One end of a contactor's 380 V coil must be reachable from both the top and the bottom of the case. This part makes that connection. Datum: z = 0 on the coil former's posts, x = 0 on their line and positive outward, y = 0 midway.

- Posts: 2 mm plastic pegs at x = 0, y = ±16 and ±21.5.
- Wires: an M3 screw, pitch 0.5 mm, with a 6.8 x 6 mm clamp at x = 1, y = ±29.2. Shelves at z = 0 have 4.8 mm holes under the screws; the housing's end wall crosses at z = 1.4, from y = ±23.7 to ±26.
- Winding: its 0.1 mm wire arrives at x = 1, y = 0, from behind, and is soldered.
- Walls stand at x = -3, from y = -25 to 35, and at x = 3, from y = ±8.8 to ±23.3; lips stand at y = ±32.4.
- A port in the case's side opens at x = 7.6, y within ±1.7, from z = 2.4 forward. Keep 5.5 mm of air to it.
- Current: at most 0.21 A closing, 26 mA held.
- Quantity: 200,000 a year, beside a warm coil in 55 °C air.

A single strip with a screw pad at each end joins both connections without a link wire. Brass 1.21 mm thick can be stamped, drawn and tapped in one progressive die, and tin plating helps the solder to take.

The sheet alone would give an M3 screw 2.4 turns of thread. A drawn collar 1.1 mm deep, which drops into the shelf's hole, makes it 4.6.

The bar is 4.8 mm wide, which leaves 1.3 mm beside each 2.2 mm peg hole. The pegs are headed over it with heat. Past the walls it widens outward to a 6.8 mm pad, as wide as the clamp.

At full width, the bar would pass 5.3 mm from the side port. Its outer edge is therefore cut back to a 2.2 mm waist, and the nearest brass is then at least 6.2 mm away. The waist still carries only 0.21 / (2.2 x 1.21) = 0.08 A/mm².

A tag 2 mm wide is lanced from the bar near the lead. It stands 3.9 mm proud, so that the thin wire can be wrapped round it and soldered at the tip.

The part in CadQuery (millimetres):

```python
"""Coil terminal A2."""

import cadquery as cq

PITCH, BOTH = 10.6, (1, -1)
POLES = [(k - 1.5) * PITCH for k in range(4)]
SHEET = 1.21
END_Y = 29.2
PEG_HOLE = 2.2
PEG_Y = (16, 21.5)
BAR_X, BAR_W, PAD_W, PAD_L, LINK_W = 14.9, 4.8, 6.8, 6, 2.2
LANCE_W, LANCE_L, LANCE_Y = 2, 4.5, 7.5
PAD_X = POLES[3] - BAR_X
PORT_H = 3.4
ROOM_Y = 23.8
LEDGE_Y = 25.5
CORNER = 0.6
COIL_THREAD = 3
COIL_COLLAR = 1.1


def doubled(quarter):
    """The whole outline of a strip that is alike at both ends, from the corners at positive y."""
    return [(x, -y) for x, y in quarter[::-1]] + quarter


COIL_END = [(BAR_W / 2, LANCE_Y - 2.5), (BAR_W / 2, ROOM_Y), (PAD_X + PAD_W / 2, LEDGE_Y), (PAD_X + PAD_W / 2, END_Y + PAD_L / 2), (-BAR_W / 2, END_Y + PAD_L / 2)]
A2_OUTLINE = doubled([(LINK_W - BAR_W / 2, PORT_H / 2 + 1)] + COIL_END)


def stamping(outline, thickness, thread, collars, collar_h):
    """A flat blank; drawn collars give its threads their length."""
    blank = cq.Workplane("XY").polyline(outline).close().extrude(thickness).edges("|Z").fillet(CORNER)
    drawn = cq.Workplane("XY").pushPoints(collars).circle((thread + thickness) / 2).extrude(-collar_h)
    return (
        blank.union(drawn)
        .faces(">Z")
        .workplane(origin=(0, 0, 0))
        .pushPoints(collars)
        .hole(thread)
    )


blank = stamping(A2_OUTLINE, SHEET, COIL_THREAD, [(PAD_X, s * END_Y) for s in BOTH], COIL_COLLAR)
terminal = (
    blank.faces(">Z")
    .workplane(origin=(0, 0, 0))
    .pushPoints([(0, s * y) for s in BOTH for y in PEG_Y])
    .hole(PEG_HOLE)
)

# The winding's end is wrapped round a lanced tag and soldered at its tip
window = cq.Workplane("XY").center(0, LANCE_Y + LANCE_L / 2).rect(LANCE_W, LANCE_L).extrude(SHEET)
tag = cq.Workplane("XY").center(0, LANCE_Y).rect(LANCE_W, SHEET).extrude(SHEET / 2 + LANCE_L)

result = terminal.cut(window).union(tag)
```
